A fibre cassette is locked into its panel by pushing a pin into a slotted nylon sleeve, and released by pulling it; you have the pin. There are two per cassette, 8,000 a year.

Distances run from the ear's front face. The sleeve's flange is 8.4 mm across and its front is 2.2 mm ahead. Its 4.0 mm bore runs to 5.1 mm behind. There three legs narrow to 2.5 across at 6.0 and 2.2 at their tips, at 6.8. The legs' outer shoulder, which grips the panel, is at 3.2 to 3.5.

With the pin out, the tips must be free to close 0.3 mm a side. With it in, 4 mm further, they must stand 0.5 mm a side open, with the shoulder backed from inside. In use, never open them more than 0.7 mm. The pin must stay in both positions and never fall out. Users pull the whole cassette out by it, with up to 35 N. Indoor air, sometimes damp.

Everything here is a matter of diameters along one axis, so the pin is a turned shape, moulded in polycarbonate. It hardly swells in damp air, and the diameters set how far the legs open.

From the inner end: a 3.8 mm tip, too big for the 2.2 mm gap between the legs, keeps the pin captive; it opens the legs 0.8 mm a side just once, at assembly. Next comes a 1.6 mm neck, which gives the tips their 0.3 mm. A 40 degree cone leads up to a 3.5 mm bead, opening the legs 0.65 mm a side in passing, and they drop onto a 3.2 mm seat. The bead then stands 0.4 mm beyond the tips, which leaves room for scatter. Behind the seat, the 3.9 mm stem reaches 4 mm in and backs the shoulder.

A 4.5 mm step stops on the flange after 4 mm. The knob is 8.4 mm across. Pulling with 35 N puts 17 MPa on the neck's 2.0 mm².

The mould parts along the axis, with its gate on the side of the 4.5 mm step, hidden behind the knob. From the tip, the melt would have to pass the 1.6 mm neck, which freezes first and would leave the thicker stem to sink. Now only the tip may sink a little, and its 0.8 mm of overlap a side can spare that.

The part in FreeCAD (millimetres):

```python
"""Latch plunger."""

from math import copysign, radians, sqrt, tan
import FreeCAD as App
import Part
from FreeCAD import Vector

GROMMET_L = 6.8
KNOB_D, KNOB_OUT, COLLAR_H, STEM_D, SHOULDER_D, STROKE = 8.4, 11.4, 2.2, 3.9, 4.5, 4
NECK_D, DETENT_D, BEAD_D, BEAD_L, TIP_D, TIP_L = 1.6, 3.2, 3.5, 0.3, 3.8, 1.6  # the neck lets the legs close 0.3
SEAT_END = GROMMET_L - STROKE + 0.4  # pushed home, the bead stands clear of the legs' tips, also when the nylon has swollen
STEM_END = 0  # the full stem backs the shoulder when pushed home, and leaves the legs free when pulled
RAMP = 40


def ramp(rise, angle=RAMP):
    return rise / tan(radians(angle))


def arc(start, end, radius):
    """Minor arc in the XZ plane, bulging left of its chord, or right if the radius is negative."""
    chord = end - start
    sag = abs(radius) - sqrt(radius**2 - (chord.Length / 2) ** 2)
    side = Vector(-chord.z, 0, chord.x).normalize()
    middle = (start + end) * 0.5 + side * copysign(sag, radius)
    return Part.Arc(start, middle, end).toShape()


knob, shoulder, stem, neck, detent, bead, tip = (d / 2 for d in (KNOB_D, SHOULDER_D, STEM_D, NECK_D, DETENT_D, BEAD_D, TIP_D))
stop, rim = -COLLAR_H - STROKE, 0.7 - KNOB_OUT
crown = (knob**2 + 0.7**2) / (2 * 0.7)  # radius of the domed knob face, centred on the axis
seat_from, bead_from = STEM_END + ramp(stem - detent), SEAT_END + ramp(bead - detent)

face_centre, face_rim = Vector(0, 0, -KNOB_OUT), Vector(knob, 0, rim)
throat_from, throat_to = Vector(shoulder + 1, 0, rim + 1.1), Vector(shoulder, 0, rim + 2.3)

# Detent groove, bead, spreading cone, neck and captive tip
shank = [
    (shoulder, stop), (stem, stop), (stem, STEM_END),
    (detent, seat_from), (detent, SEAT_END), (bead, bead_from), (bead, bead_from + BEAD_L),
    (neck, bead_from + BEAD_L + ramp(bead - neck)), (neck, GROMMET_L), (tip, GROMMET_L),
    (tip, GROMMET_L + 0.9), (1.1, GROMMET_L + TIP_L), (0, GROMMET_L + TIP_L),
]

profile = Part.Wire([
    arc(face_centre, face_rim, -crown),
    Part.makePolygon([face_rim, Vector(knob, 0, rim + 0.9), throat_from]),
    arc(throat_from, throat_to, 1.2),
    Part.makePolygon([throat_to] + [Vector(x, 0, z) for x, z in shank] + [face_centre]),
])
plunger = Part.Face(profile).revolve(Vector(0, 0, 0), Vector(0, 0, 1), 360)

# Both rims of the knob
rims = [
    e for e in plunger.Edges
    if not e.Degenerated and isinstance(e.Curve, Part.Circle) and abs(e.Curve.Radius - knob) < 1e-6
]
plunger = plunger.makeFillet(0.3, rims)

result = plunger
Part.show(result)
```
